- Closes the bowl of a centrifuge rotor at 13,100 rpm.
- Datum: lower end of the knob's neck, height 0.
- Knob: neck 39.9 mm diameter turns in the lid. Its flange presses down through a washer, 49 mm outside, underside at 33.5. A 48 mm ring nut below ends at 6.5.
- Three radial pins in the neck, heads 6.3 mm wide, centred at 11.5, must be kept in.
- O-ring in the neck at 17: cord 1.5, groove bottom 37.45 diameter, 15% squeeze.
- Rotor: rim at 46.0, inside radius 84.6; seal seat at 44.3; throat radius 82.
- Lip seal: foot 2 thick, inner radius 77.5, top at 46.7; must bear before the lid does.
- Fingers need room round the 47.5 mm knob.
- Lifted by up to 400 N at speed, and by 1.9 kN if heated while locked.
- 121 °C, ethanol.
- 1,000 yearly.

At its 84.8 mm edge the lid sees about 2,810 × 1,372² × 0.085² = 38 MPa from spin, which 7075-T6 takes easily with a thin wall. The dish, 17 mm deep, is roughed out of the top first, to within 1 mm. The underside is turned next, with its hollow milled, while the blank's solid rim is held. The top then needs only light cuts.

The middle is dished, so fingers get round the knob while it stays low. The dish floor is 2.5 mm thick. A 48 mm boss runs down to 6.8 mm, which covers the pin heads and leaves 0.3 mm of play over the ring nut. Its 40 mm bore is the pilot on the neck and squeezes the O-ring by 15%.

The seal's groove opens outward, above a lip of 80 mm radius that clears the throat by 2 mm. The edge rides 0.7 mm above the rim, so the seal touches first.

The part in build123d (millimetres):

```python
"""Lid."""

from build123d import *

EDGE = 0.5
LID_R, LID_EDGE_Z, LID_EDGE_H = 84.8, 48.2, 1.5
LID_BREAK = 0.2  # on the edges underneath that a glove or the seal meets
CROWN_R, CREST_R, CREST_Z, CREST_ROUND = 58, 46, 50.5, 16
DISH_R, DISH_Z, DISH_ROUND = 28.5, 33.5, 8
LID_WALL, BOSS_D, BOSS_Z, CEILING_Z, CEILING_ROUND, SPIGOT_R, LIP_R, LIP_H = 2.5, 48, 6.8, 45.5, 3, 75, 80, 2.5  # underside
LID_BORE = 40
SEAL_R = 77.5
SEAL_H = 2
SEAL_TOP = LID_EDGE_Z - LID_EDGE_H
LIP_Z = SEAL_TOP - SEAL_H - LIP_H
LID_BORE_R, UNDER_Z = LID_BORE / 2, DISH_Z - LID_WALL
LID_CROWN = [(CROWN_R, CREST_Z, 100), (LID_R, LID_EDGE_Z, 0.8)]
LID_DISH = [(CREST_R, CREST_Z, CREST_ROUND), (DISH_R, DISH_Z, DISH_ROUND),
            (LID_BORE_R + EDGE, DISH_Z), (LID_BORE_R, DISH_Z - 1.5), (LID_BORE_R, BOSS_Z)]
LID_UNDER = [(BOSS_D / 2, BOSS_Z, 1), (BOSS_D / 2, UNDER_Z, 2), (DISH_R + 1, UNDER_Z, DISH_ROUND),
             (DISH_R + 1 + CEILING_Z - UNDER_Z, CEILING_Z, CEILING_ROUND), (SPIGOT_R, CEILING_Z, CEILING_ROUND),
             (SPIGOT_R, LIP_Z + LID_BREAK), (SPIGOT_R + LID_BREAK, LIP_Z)]
LID_GROOVE = [(LIP_R, LIP_Z, EDGE), (LIP_R, LIP_Z + LIP_H - LID_BREAK), (LIP_R - LID_BREAK, LIP_Z + LIP_H), (SEAL_R, LIP_Z + LIP_H),
              (SEAL_R, SEAL_TOP), (LID_R - LID_BREAK, SEAL_TOP), (LID_R, SEAL_TOP + LID_BREAK)]
corners = LID_CROWN[::-1] + LID_DISH + LID_UNDER + LID_GROOVE

with BuildPart() as solid:
    with BuildSketch(Plane.XZ) as section:
        Polygon(*[c[:2] for c in corners], align=None)
        for r, z, radius in (c for c in corners if len(c) == 3):
            fillet(section.vertices().sort_by_distance((r, z, 0))[0], radius)
    revolve(axis=Axis.Z)

result = solid.part
```
